Each leg of a climbing toy turns on hollow crank pins, and this fastener keeps it there. A child fits and removes it many times.

Measured from the pin's end:
- The pin is 5.6 mm outside with a 3.75 mm chamber, open for 7.5 mm. Behind some of the upper pins a gear's hub stands across part of it, 6.5 mm down; the bolt must end short of that.
- Two ledges, 1.2 mm thick, close the mouth except for a 1.8 mm wide keyway and a 2.4 mm round hole in its middle.
- Two pockets of 1.3 mm diameter lie 2.9 mm apart, square to the keyway, from 4.5 mm down.
- The leg's eye is 5.84 mm and ends 0.1 mm short of the pin's end; it must turn freely.
- The way in to the lower of a leg's two pins is a round passage of 8.44 mm, cut past the leg's edge; the upper pin stands open.
- Worst pull along the pin is 12 N, when the toy is slapped onto a window.
- It must not work loose as the leg walks. 480,000 a year, without slides in the mould.

A keyway with ledges behind it suggests a quarter turn: in along the keyway, then across under the ledges. The bolt is one ABS moulding. It lies on its side in the tool, so slot and fork come out along the pull without slides.

The head is 8.2 mm across and covers the 5.84 mm eye. It bears on the pin's end, not on the leg, so the leg stays free. Eight flats give fingers a hold, and a 1.2 mm slot takes a blade.

Pull and click are kept apart. A solid cross bar, 3.6 x 1.6 mm, sits under the ledges and takes the 12 N; in the 2.2 mm neck that is 12 / 3.8 = 3.2 MPa. Below the bar the shank is split by 1.6 mm into a fork. Its two nibs stand just proud of the chamber's wall and spring into the pockets at a quarter turn. Wear there weakens the click, but not the bar that carries the pull.

CAD program (build123d, mm):

```python
"""Locking bolt. A quarter-turn bolt; z = 0 is the face that bears on the crank pin. A solid cross bar holds the leg on, and a fork below it only clicks."""

import math
from build123d import *

CORE_DRAFT = 0.6  # slot and fork, degrees
LEAD = 0.3  # lead-in chamfers
FLOAT = 0.1  # end play, and a side in keyed joints
LOCK_LEDGE = 1.2
BOLT_D, BOLT_H, BOLT_BEVEL, BOLT_SLOT = 8.2, 2.8, 1.1, (1.2, 1.5)
BOLT_FACETS, BOLT_FLATS = 8, 8
BOLT_NECK_D, BOLT_BAR = 2.2, (3.6, 1.6, 1)
BOLT_L, BOLT_FORK, NIB_D, NIB_PITCH, NIB_Z = 6.4, 1.6, 1.2, 2.9, (5.3, 5.7)  # the fork's nibs click in at a quarter turn


def lean(length, angle=CORE_DRAFT):
    """What a drafted wall moves over that length."""
    return abs(length) * math.tan(math.radians(angle))


def both_sides(half):
    """A closed outline, anticlockwise, from its right half."""
    return [*half, *[(-x, y) for x, y in reversed(half) if x]]


def oblong(x0, x1, y0, y1):
    return [(x0, y0), (x1, y0), (x1, y1), (x0, y1)]


def centred(size, grow=0.0):
    return oblong(-size[0] / 2 - grow, size[0] / 2 + grow, -size[1] / 2 - grow, size[1] / 2 + grow)


def inset(points, by):
    """The outline moved inward, with sharp corners."""
    corners = [Vector(*p) for p in points]
    hand = math.copysign(1, sum(a.cross(b).Z for a, b in zip(corners, corners[1:] + corners[:1])))
    moved = []
    for before, here, after in zip(corners[-1:] + corners[:-1], corners, corners[1:] + corners[:1]):
        first, second = (Vector(0, 0, hand).cross((b - a).normalized()) for a, b in ((before, here), (here, after)))
        spot = here + (first + second) * (by / (1 + first.dot(second)))
        moved.append((spot.X, spot.Y))
    return moved


def outline(points, plane=Plane.XY):
    return plane * Face(Wire.make_polygon([Vector(*p) for p in points]))


def stacked(*rows, plane=Plane.XY):
    """A faceted solid through (height, outline) rows."""
    with BuildPart() as solid:
        loft([outline(points, plane.offset(height)) for height, points in rows], ruled=True)
    return solid.part


def drafted(points, start, end, angle=CORE_DRAFT, plane=Plane.XY):
    """A prism that narrows from start to end; with a negative angle it widens."""
    return stacked((start, points), (end, inset(points, lean(end - start, angle))), plane=plane)


def turned(profile, arc=360):
    """A (radius, height) profile turned about z."""
    with BuildPart() as solid:
        revolve(outline(profile, Plane.XZ), Axis.Z, arc)
    return solid.part


def boss(d, start, end, angle=CORE_DRAFT, tip=0.0):
    """A round boss or core pin of diameter d at start that narrows to its end, where it may be chamfered."""
    r, way = d / 2 - lean(end - start, angle), math.copysign(1, end - start)
    return turned([(0, start), (d / 2, start), *([(r, end - way * tip)] if tip else []), (r - tip, end), (0, end)])


r, neck, (length, width, height) = BOLT_D / 2, LOCK_LEDGE + FLOAT, BOLT_BAR
reach, nib, bend = BOLT_FLATS / 2 / math.cos(math.pi / BOLT_FACETS), NIB_D / 2, -neck - height - 2 * FLOAT
facets = [(reach * math.cos(k * math.tau / BOLT_FACETS), reach * math.sin(k * math.tau / BOLT_FACETS)) for k in range(BOLT_FACETS)]
with BuildPart() as bolt:
    add(turned([(0, 0), (r - LEAD, 0), (r, LEAD), (r, BOLT_H - BOLT_BEVEL), (r - BOLT_BEVEL, BOLT_H), (0, BOLT_H)]))
    add(stacked((0, facets), (BOLT_H - BOLT_BEVEL, facets), (BOLT_H, inset(facets, BOLT_BEVEL))), mode=Mode.INTERSECT)
    add(boss(BOLT_NECK_D, 0, -neck - height, 0))
    add(boss(length, -neck, -BOLT_L, 0, 0.2) & drafted(centred((BOLT_D, width)), -neck, -BOLT_L, 0))
    with GridLocations(NIB_PITCH, 0, 2, 1):
        add(turned([(0, 0.1 - BOLT_L), (0.1, 0.1 - BOLT_L), (nib, -NIB_Z[1]), (nib, -NIB_Z[0]), (0.1, nib - NIB_Z[0]), (0, nib - NIB_Z[0])]))
    slot = oblong(-BOLT_SLOT[0] / 2, BOLT_SLOT[0] / 2, BOLT_H - BOLT_SLOT[1], BOLT_H + 1)
    fork = both_sides([(BOLT_FORK / 2, -BOLT_L - 1), (BOLT_FORK / 2, bend), (BOLT_FORK / 2 - LEAD, bend + LEAD)])
    for way in (1, -1):
        add([drafted(cut, 0, way * BOLT_D, -CORE_DRAFT, Plane.XZ) for cut in (slot, fork)], mode=Mode.SUBTRACT)

result = bolt.part
```
